Background: a toy drone's propeller is held by a screw in the top of its hub. A bright trim piece should hide that screw and spin with the hub at up to 4,300 rpm without coming off.

Interfaces, measured down from the hub's top face:
- The hub is 10 mm across.
- Its recess is 7.4 mm across and 2.2 mm deep, with a groove 7.7 mm across, centred 1.45 mm down.
- The screw's head is 3.2 mm across and ends 0.8 mm down.
- Two notches in the hub's rim, 2 mm wide and 0.5 mm deep, admit a small blade for levering the piece off.

It may rise 6 mm above the hub. It is pushed in by hand. The line uses 400,000 a year.

I mould a hollow dome in ABS because ABS can be chrome plated, which gives the bright finish. It is fully round, so it adds no imbalance.

The dome is 9.2 mm across, a little less than the hub, and 4 mm high. Its rim rests on the hub's top face and bridges the notches, where a blade can get under it. The skirt is 7.46 mm across, a light press in the recess, and ends 0.2 mm above the recess's floor. A ring on it, 7.74 mm across, snaps into the groove and holds the cap if the press loosens. Below the ring the skirt tapers, so it starts easily.

The skirt's wall is about 1 mm, thin enough to give as the ring passes, and its inside clears the screw's head. The ring is an undercut, so this tool needs two slides.

The model, in CadQuery:

```python
"""Cap. Its axis is z, with the dome upward; the hub's top face lies at z = 44 (PROP_Z1)."""

import cadquery as cq

PROP_Z1 = 44
CAP_D, CAP_TOP = 9.2, 48
PROP_RECESS_D = 7.4
PROP_RECESS_Z = 41.8
BEAD_Z = 42.6
BEAD_H = 0.17

r, skirt, bead, foot = CAP_D / 2, PROP_RECESS_D / 2 + 0.03, PROP_RECESS_D / 2 + BEAD_H, PROP_RECESS_Z + 0.2
result = (
    cq.Workplane("XZ")
    .moveTo(r, PROP_Z1)
    .bezier([(r - 0.3, PROP_Z1 + 2.1), (1.9, CAP_TOP), (0, CAP_TOP)], includeCurrent=True)
    .lineTo(0, CAP_TOP - 1.3)
    .bezier(
        [(1.2, CAP_TOP - 1.3), (skirt - 1.1, PROP_Z1 + 2), (skirt - 1.05, PROP_Z1 + 0.6)],
        includeCurrent=True,
    )
    .lineTo(skirt - 1, foot)
    .lineTo(skirt - 0.2, foot)
    .lineTo(bead, BEAD_Z)
    .lineTo(bead, BEAD_Z + 0.1)
    .lineTo(skirt, BEAD_Z + 0.35)
    .lineTo(skirt, PROP_Z1)
    .close()
    .revolve(360, (0, 0, 0), (0, 1, 0))
)
```
